Two porcelain terminal blocks stand on the earthed steel floor of a terminal box. Bare crimped wire ends enter them close above the floor, at up to 890 V. An insulating layer is needed under the blocks.

Positions in mm from the end plate (x) and the centre line (y):
- power block, 28 × 31, centred at x 41, y −11.6; signal block, 24 × 21, at x 41, y 15.6;
- one M3 screw through the middle of each block into the floor;
- a steel tab, 18 long and 1 thick, stands up from the floor between the blocks, centred at x 41, y 4.5;
- side walls at y ±32, an earth stud with 10 mm washers at x 97.

The layer is clamped by the blocks alone. The box is warm, and the layer must not creep under the screws. 2,000 a year.

Wire ends approach the blocks along x, so the sheet must reach well past them in that direction. At 52 mm long it stands out 12 mm beyond each end of the power block. At 61 mm wide it almost fills the floor's width, with 1.5 mm left at each wall to drop in.

Mica insulates, stands the heat and doesn't creep under a clamped block as a plastic film might. A thickness of 0.5 mm is enough, because the porcelain already keeps the live inserts off the floor.

Two 3.4 mm holes pass the M3 screws. A slot of 20 × 3 mm goes over the steel tab with 1 mm to spare all round, so the sheet can't bind on it. Broad webs remain between the slot and the holes, which suits a brittle sheet cut with a steel-rule die. The corners are rounded to 2 mm.

CAD program (FreeCAD, mm):

```python
"""Mica sheet. Its origin is on the floor and the centre line, 41 mm from the end plate."""

import FreeCAD as App
import Part
from FreeCAD import Vector

CLEAR = {3: 3.4}  # clearance holes, ISO 273
SHEET = (52, 61)
SHEET_R = 2
SHEET_T = 0.5
POWER_BLOCK_Y = -11.6
SIGNAL_BLOCK_Y = 15.6
KEY_Y = 4.5
KEY_L = 18
KEY_SLOT = (KEY_L + 2, 3)  # in the mica

sheet = Part.makeBox(*SHEET, SHEET_T, Vector(-SHEET[0] / 2, -SHEET[1] / 2, 0))
corners = [
    e for e in sheet.Edges
    if abs(e.CenterOfMass.z - SHEET_T / 2) < 1e-6
]
sheet = sheet.makeFillet(SHEET_R, corners)

for y in (POWER_BLOCK_Y, SIGNAL_BLOCK_Y):
    sheet = sheet.cut(Part.makeCylinder(CLEAR[3] / 2, SHEET_T, Vector(0, y, 0)))

sheet = sheet.cut(
    Part.makeBox(
        *KEY_SLOT, SHEET_T, Vector(-KEY_SLOT[0] / 2, KEY_Y - KEY_SLOT[1] / 2, 0)
    )
)

result = sheet
Part.show(result)
```
